- One of a pair of lugs that join a hydraulic cylinder's rod to the push arm of a dozer blade.
- Zero point: the axis of the cylinder's pin, 80 mm across.
- The arm's top plate lies 105 mm below it, flat, 15 mm thick and 210 mm wide.
- The rod's eye is 118 mm wide and 140 mm across, and swings between the two lugs, which stand 120 mm apart.
- A keeper stops the pin turning. It needs an M12 thread 64 mm from the axis. A second such thread, 90° round, lets fitters turn a worn pin.
- The cylinder pushes with 333 kN, shared by the pair, within 4° of the arm's length.
- Mud, stones and shock.
- Quantity: 40 a year.

Each lug takes 166 kN almost parallel to the plate it stands on, so it needs a long foot more than a tall head. I cut it from 30 mm S355, which welds readily to the arm.

- Bore: 166 kN / (80 × 30) = 69 N/mm² of pressure.
- Head: 72 mm radius leaves 32 mm each side of the bore, so 166 kN / (2 × 32 × 30) = 87 N/mm².
- Foot: 166 kN × 105 mm on a length of 300 mm gives 39 N/mm² in bending.

Straight flanks run from the head to the ends of the foot. Welding pulls plates out of line, so the 80 mm bore is finished through both lugs together afterwards, and the two M12 threads are tapped then too. At 30 mm thick, a pair 120 mm apart measures 180 mm over its outer faces, which leaves 15 mm of the arm's plate on each side for the weld.

The part in FreeCAD (millimetres):

```python
"""Blade rod lug, drawn where it sits in the machine's side view, with the middle of its thickness at y = 0: the pin's axis runs along y, at x = 1760 and z = 570."""

import math
import FreeCAD as App
import Part
from FreeCAD import Vector

LINK_PIN = 80
LUG = 30
FLAG_REACH = 64
BLADE_EYE = (1760, 570)
BLADE_ARM_Z = (295, 465)
EYE_RADIUS = 72


def polar(r, angle, about=(0, 0)):
    return about[0] + r * math.cos(math.radians(angle)), about[1] + r * math.sin(math.radians(angle))


def spot(point):
    """A point (x, z) on the lug's face at y = -LUG / 2."""
    return Vector(point[0], -LUG / 2, point[1])


def tangent_angle(point, side):
    """The angle at which a line from a point touches the eye's outer circle; side is 1 or -1."""
    u, v = point[0] - BLADE_EYE[0], point[1] - BLADE_EYE[1]
    return math.degrees(math.atan2(v, u) + side * math.acos(EYE_RADIUS / math.hypot(u, v)))


def hole(d, at):
    return Part.makeCylinder(d / 2, LUG + 2, spot(at) - Vector(0, 1, 0), Vector(0, 1, 0))


def keeper_holes(at, *tails):
    """The thread for a keeper's screw, and a spare one with which a worn pin is turned."""
    return [polar(FLAG_REACH, tail, at) for tail in tails]


left = (BLADE_EYE[0] - 100, BLADE_ARM_Z[1])
right = (BLADE_EYE[0] + 200, BLADE_ARM_Z[1])

# The arc runs anticlockwise over the top of the eye
start = tangent_angle(right, 1)
end = tangent_angle(left, -1) % 360
arc_start, arc_middle, arc_end = [spot(polar(EYE_RADIUS, a, BLADE_EYE)) for a in (start, (start + end) / 2, end)]

outline = Part.Wire([
    Part.LineSegment(spot(left), spot(right)).toShape(),
    Part.LineSegment(spot(right), arc_start).toShape(),
    Part.Arc(arc_start, arc_middle, arc_end).toShape(),
    Part.LineSegment(arc_end, spot(left)).toShape(),
])
lug = Part.Face(outline).extrude(Vector(0, LUG, 0))

lug = lug.cut(hole(LINK_PIN, BLADE_EYE))
for point in keeper_holes(BLADE_EYE, -30, -120):
    lug = lug.cut(hole(12, point))

result = lug
Part.show(result)
```
